- One long side of a camera slider's carriage, with rollers and a finger-worked lock. 300 a year, outdoor use.
- Datum: carriage centre x = 0, track centre y = 0, rail underside z = 0 (mm). The rail's lip edge is at y = 90.
- Roller spacers seat at y = 89. Fixed studs, with 8 mm pilots and M6 threads: x = ±85, z = 24.5. Eccentric studs, with 6 mm journals and lock nuts on the inside: x = ±32, z = 39.5.
- Two 10 mm deck bridges, flush at z = 64: M6 at (±86, 64), 4 mm dowels at (±103, 60).
- Lock lever, 11.8 thick, at x = 57, on a 5 × 60 pin along x at y = 84, z = 45. Its M12 × 1 screw boss enters the right end, x = 111, at y = 66, z = 35. A spring pushes its tail up at y = 68.
- M5 buffer: left end, y = 66, z = 35. M3 wiper screws: x = ±106, z = 32.
- Loads: 1.1 kN per roller, up to 1 kN at the lock.

The rollers' positions matter most, so all their bores are machined from one face in a single 7075 part. The bar is 14 mm thick and stands 1 mm off the rail. Each fixed stud gets a reamed pilot 5.5 mm deep with its M6 thread behind, so the pilot and not the thread takes the side load. The eccentrics' nuts sink into 17 mm counterbores, 4 mm deep.

The bridges rest on a ledge at z = 54, on shelves 8 mm thick, and the dowels fix their place. Ribs and tapering legs brace the shelves against the bar, and the lock's screw runs inside one rib.

A 20 mm round post at x = 57 gives the lock its metal. A 12 mm wide pocket for the lever is milled into it from the rail side, and the pivot's bore comes in from the bar's end. M6 threads let set screws close the bores of pin and spring.

The part in CadQuery (millimetres):

```python
"""Lock carrier bar."""

from math import hypot, radians, sqrt, tan
import cadquery as cq

UNC38 = 9.525  # 3/8-16 UNC, the tripod and stand thread of ISO 1222
PITCH = {3: 0.5, 4: 0.7, 5: 0.8, 6: 1.0, 8: 1.25, UNC38: 25.4 / 16, 12: 1.0}
TAP_DRILL = {3: 2.5, 4: 3.3, 5: 4.2, 6: 5.0, 8: 6.8, UNC38: 8.0, 12: 11.0}
DRILL_POINT = 140
DECK_THREAD = 11.6
EDGE = 0.6  # chamfer on the edges that a hand meets
LEAD_IN = 0.3  # chamfer at the mouth of a fitted bore
RAIL_H = 64
GAUGE = 180  # clear between the lips
LIP = 11.5
ROD_D = 6
ROD_SUNK = 1
MID = RAIL_H / 2
LIP_Y = GAUGE / 2
ROD_Z = (LIP - ROD_SUNK, RAIL_H - LIP + ROD_SUNK)
BUFFER_TAP = 9.2
CARRIAGE_L, BAR_T, BAR_GAP, BAR_BOTTOM = 222, 14, 1, 12
DECK_T = 10
OPENING_X = 60
DECK_WAIST_Y = 33
DECK_SCREW = (86, 64)
DOWEL_AT = (103, 60)
DOWEL_D = 4
DOWEL_HOLE = 7
POST_AT, POST_D, POST_BOTTOM, POST_CHAMFER = (57, 68), 20, 9, 2
LEG_X, LEG_Y, LEG_TIP_Y, LEG_BOTTOM, BAR_FILLET = 96, 43, 50, 23, 6.3
RIB_BOTTOM, SHELF_BOTTOM = 28, 46
END_X = CARRIAGE_L / 2
BAR_OUT = LIP_Y - BAR_GAP
BAR_IN = BAR_OUT - BAR_T
DECK_Z = RAIL_H
LEDGE_Z = DECK_Z - DECK_T
ROLLER_BORE = 8
ROLLER_ROOT = 22
FIXED_X = 85
ECCENTRIC_X = 32
PILOT_DEPTH = 5.5
JOURNAL_D = 6
NUT_BORE = 17
NUT_DEPTH = 4
FIXED_Z, ECCENTRIC_Z = ROD_Z[0] + (ROD_D + ROLLER_ROOT) / 2, ROD_Z[1] - (ROD_D + ROLLER_ROOT) / 2
HOLDER_W = 10
WIPER_THREAD = 8.2
WIPER_X = END_X - HOLDER_W / 2
SHOE_PLAY = 0.1
POCKET_R = 3.2
LOCK_Y, LOCK_Z = 66, 35
BOSS_THREAD = 12
BOSS_TAP = 15.6
BOSS_HOLE = 20
STEM_BORE = 6.1
PIVOT_AT = (84, 45)
PIVOT_L = 60
PIVOT_BORE = 5.05
PLUG_L, PLUG_TAP = 6, 7.5  # M6 set screws shut the bores of the pivot pin and the spring
LEVER_T = 11.8
TAIL_Z = (26, 34)
LEVER_POCKETS = ((62, 22, 51.5), (77, 22, 55.5))  # back, floor and roof: for the tail, and for the hub
EAR_R = 84.5
EAR_W = 18
EAR_OUT = EAR_R + EAR_W / 2
SHOULDER_Y = DECK_WAIST_Y + END_X - EAR_OUT
SIDES = (-1, 1)


def point_length(d):
    return d / 2 / tan(radians(DRILL_POINT / 2))


def drill_depth(d, thread):
    """Depth at full diameter of the tap drill under a blind thread."""
    return round(thread + 1.6 * PITCH[d], 1)


def turned(points, at, normal):
    """A body of revolution through points (radius, z), about the normal at a place."""
    body = cq.Workplane("XZ").polyline(points).close().revolve(360, (0, 0), (0, 1))
    return cq.Workplane(obj=body.val().moved(cq.Plane(at, normal=normal).location))


def drilled_hole(d, depth, at, normal):
    """A blind hole down from the place, with the drill's point."""
    return turned([(0, 1), (d / 2, 1), (d / 2, -depth), (0, -depth - point_length(d))], at, normal)


def tapped_hole(d, thread, at, normal, drilled=None):
    """A blind thread at its major diameter, and the tap drill's hole under it."""
    core, deep = TAP_DRILL[d], drilled or drill_depth(d, thread)
    return turned(
        [(0, 1), (d / 2, 1), (d / 2, -thread), (core / 2, -thread), (core / 2, -deep), (0, -deep - point_length(core))],
        at,
        normal,
    )


def lead_in(d, at, normal, c=LEAD_IN):
    """The chamfer at the mouth of a bore."""
    return turned([(0, 0), (d / 2 + c, 0), (d / 2 - c, -2 * c), (0, -2 * c)], at, normal)


def half_bar(z):
    """The right half of the carrier bar from height z up to the ledge: bar and post, then leg, rib, and the shelf that carries the bridge."""
    (px, py), r = POST_AT, POST_D / 2
    meet = sqrt(r ** 2 - (BAR_IN - py) ** 2)
    shoulder = [(END_X - SHOULDER_Y + LEG_Y, LEG_Y), (END_X, SHOULDER_Y)]
    if z >= SHELF_BOTTOM:
        post_end = (OPENING_X, py - sqrt(r ** 2 - (OPENING_X - px) ** 2))
        outline, corners = [(OPENING_X, LEG_Y), *shoulder], [post_end, shoulder[1]]
    elif z >= RIB_BOTTOM:
        post_end = (px, py - r)
        outline, corners = [(LEG_X, py - r), (LEG_X, LEG_Y), *shoulder], [(LEG_X, py - r), shoulder[1]]
    elif z >= LEG_BOTTOM:
        post_end = (px + meet, BAR_IN)
        outline, corners = [(LEG_X, BAR_IN), (LEG_X, LEG_Y), *shoulder], [post_end, (LEG_X, BAR_IN), shoulder[1]]
    else:
        post_end = (px + meet, BAR_IN)
        outline, corners = [(END_X, BAR_IN)], [post_end]
    corners.append((px - meet, BAR_IN))
    plan = (
        cq.Workplane("XY", origin=(0, 0, z))
        .moveTo(0, BAR_OUT)
        .lineTo(0, BAR_IN)
        .lineTo(px - meet, BAR_IN)
        .threePointArc((px - r * sqrt(0.5), py - r * sqrt(0.5)), post_end)
    )
    for point in outline:
        plan = plan.lineTo(*point)
    return (
        plan.lineTo(END_X, BAR_OUT)
        .close()
        .extrude(LEDGE_Z - z)
        .edges("|Z")
        .filter(lambda e: any(hypot(e.Center().x - x, e.Center().y - y) < 0.01 for x, y in corners))
        .fillet(BAR_FILLET)
    )


def carrier_bar(buffer_end):
    """The bar before the lock's pockets and bores are cut; buffer_end is the end that takes the buffer, -1 for left and 1 for right."""
    bar = (
        cq.Workplane("XY", origin=(0, BAR_IN + BAR_T / 2, BAR_BOTTOM))
        .box(CARRIAGE_L, BAR_T, DECK_Z - BAR_BOTTOM, centered=(True, True, False))
        .faces(">Z")
        .edges()
        .chamfer(EDGE)
    )
    for z in (BAR_BOTTOM, LEG_BOTTOM, RIB_BOTTOM, SHELF_BOTTOM):
        half = half_bar(z)
        bar = bar.union(half).union(half.mirror("YZ"))
    # the legs taper toward their feet
    bar = bar.cut(
        cq.Workplane("YZ")
        .polyline([(LEG_Y, LEG_BOTTOM), (LEG_TIP_Y, LEG_BOTTOM), (LEG_Y, SHELF_BOTTOM)])
        .close()
        .extrude(END_X, both=True)
    )
    bar = bar.union(
        cq.Workplane("XY", origin=(0, 0, POST_BOTTOM))
        .pushPoints([(s * POST_AT[0], POST_AT[1]) for s in SIDES])
        .circle(POST_D / 2)
        .extrude(BAR_BOTTOM - POST_BOTTOM)
        .faces("<Z")
        .edges()
        .chamfer(POST_CHAMFER)
    )
    bar = (
        bar.copyWorkplane(cq.Workplane("ZX", origin=(0, BAR_OUT, FIXED_Z)))
        .pushPoints([(0, s * FIXED_X) for s in SIDES])
        .cboreHole(6, ROLLER_BORE, PILOT_DEPTH, BAR_T)
    )
    bar = (
        bar.copyWorkplane(cq.Workplane("XZ", origin=(0, BAR_IN, ECCENTRIC_Z)))
        .pushPoints([(s * ECCENTRIC_X, 0) for s in SIDES])
        .cboreHole(JOURNAL_D, NUT_BORE, NUT_DEPTH, BAR_T)
    )
    up, out = (0, 0, 1), (0, 1, 0)
    for s in SIDES:
        dowel = (s * DOWEL_AT[0], DOWEL_AT[1], LEDGE_Z)
        bar = (
            bar.cut(tapped_hole(6, DECK_THREAD, (s * DECK_SCREW[0], DECK_SCREW[1], LEDGE_Z), up))
            .cut(drilled_hole(DOWEL_D, DOWEL_HOLE, dowel, up))
            .cut(lead_in(DOWEL_D, dowel, up))
            .cut(lead_in(ROLLER_BORE, (s * FIXED_X, BAR_OUT, FIXED_Z), out))
            .cut(lead_in(JOURNAL_D, (s * ECCENTRIC_X, BAR_OUT, ECCENTRIC_Z), out))
            .cut(tapped_hole(3, WIPER_THREAD, (s * WIPER_X, BAR_OUT, MID), out))
        )
    return bar.cut(tapped_hole(5, BUFFER_TAP, (buffer_end * END_X, LOCK_Y, LOCK_Z), (buffer_end, 0, 0)))


def shoe_pocket(x, shoe_w, back, floor, roof):
    """Cut in from the bar's outer face."""
    return (
        cq.Workplane("XY", origin=(x, back, (floor + roof) / 2))
        .box(shoe_w + 2 * SHOE_PLAY, BAR_OUT - back, roof - floor, centered=(True, False, True))
        .edges("|Y")
        .fillet(POCKET_R)
    )


bar = carrier_bar(-1)
for back, floor, roof in LEVER_POCKETS:
    bar = bar.cut(shoe_pocket(POST_AT[0], LEVER_T, back, floor, roof))

lock_at = (END_X, LOCK_Y, LOCK_Z)
bar = bar.cut(tapped_hole(BOSS_THREAD, BOSS_TAP, lock_at, (1, 0, 0), BOSS_HOLE))
bar = bar.copyWorkplane(cq.Workplane("YZ", origin=lock_at)).hole(STEM_BORE, END_X - POST_AT[0])

pivot_at = (END_X, *PIVOT_AT)
bar = bar.copyWorkplane(cq.Workplane("YZ", origin=pivot_at)).hole(6, PLUG_TAP)
bar = bar.cut(drilled_hole(PIVOT_BORE, PLUG_L + PIVOT_L, pivot_at, (1, 0, 0)))

bar = bar.cut(tapped_hole(6, PLUG_TAP, (*POST_AT, POST_BOTTOM), (0, 0, -1), TAIL_Z[0] - POST_BOTTOM))

result = bar
```
